Two of these lock the swivel of a bench vise, each pulling a hidden ring up against the base. They are worked from above with a small cross bar. Distances are downward from the seat on the vise's foot.

- Seat: spot face 21 mm across; 11 mm hole through 9.5 mm of iron.
- Ring: M10 thread from 14.5 to 31.5 mm down.
- Bench surface: 36.5 mm down, never to be touched.
- Cross bar: 6 mm rod with ends 8 mm wide, sliding through the head. It must swing clear of the foot, which rises up to 3.5 mm above the seat.
- A wall of the vise stands 19 mm from the axis.
- 100 N on the bar gives 5 N m and about 2.5 kN of pull.

Indoor use with oily hands; 40,000 a year.

The pull is small: 2.5 kN over an M10 thread is about 43 MPa. Soft cold-heading steel C10C is therefore strong enough, and it suits heading and thread rolling at 40,000 a year with little waste.

The shank is 30 mm long. It engages the ring by 15.5 mm, about 1.5 diameters, and ends 6.5 mm above the bench. The thread covers the lower 26 mm and stops short of the head.

The head is 19 mm across, so it fits the 21 mm spot face and stays 9.5 mm from the wall. It is 24 mm high to lift the bar: a 6.3 mm cross hole sits 15.5 mm above the seat, which carries the bar's wide ends well over the foot. The edges are rounded by 0.8 mm for the hand. After cross-drilling and tumbling, the screw is zinc plated.

CAD program (FreeCAD, mm):

```python
"""Lock screw."""

import FreeCAD as App
import Part
from FreeCAD import Vector

CHAMFER = 1
HEAD_FILLET = 0.4
LOCK_HEAD_D = 19
LOCK_HEAD_H = 24
LOCK_BAR_AT = 15.5
LOCK_M = 10
LOCK_L = 30
LOCK_BAR_HOLE = 6.3

head = Part.makeCylinder(LOCK_HEAD_D / 2, LOCK_HEAD_H)
rims = [e for e in head.Edges if isinstance(e.Curve, Part.Circle)]
head = head.makeFillet(HEAD_FILLET * 2, rims)

shank = Part.makeCylinder(LOCK_M / 2, LOCK_L, Vector(0, 0, -LOCK_L))
tip = [e for e in shank.Edges if e.BoundBox.ZMax < -LOCK_L / 2]
shank = shank.makeChamfer(CHAMFER, tip)

bar_hole = Part.makeCylinder(
    LOCK_BAR_HOLE / 2,
    2 * LOCK_HEAD_D,
    Vector(-LOCK_HEAD_D, 0, LOCK_BAR_AT),
    Vector(1, 0, 0),
)

result = head.fuse(shank).cut(bar_hole).removeSplitter()
Part.show(result)
```
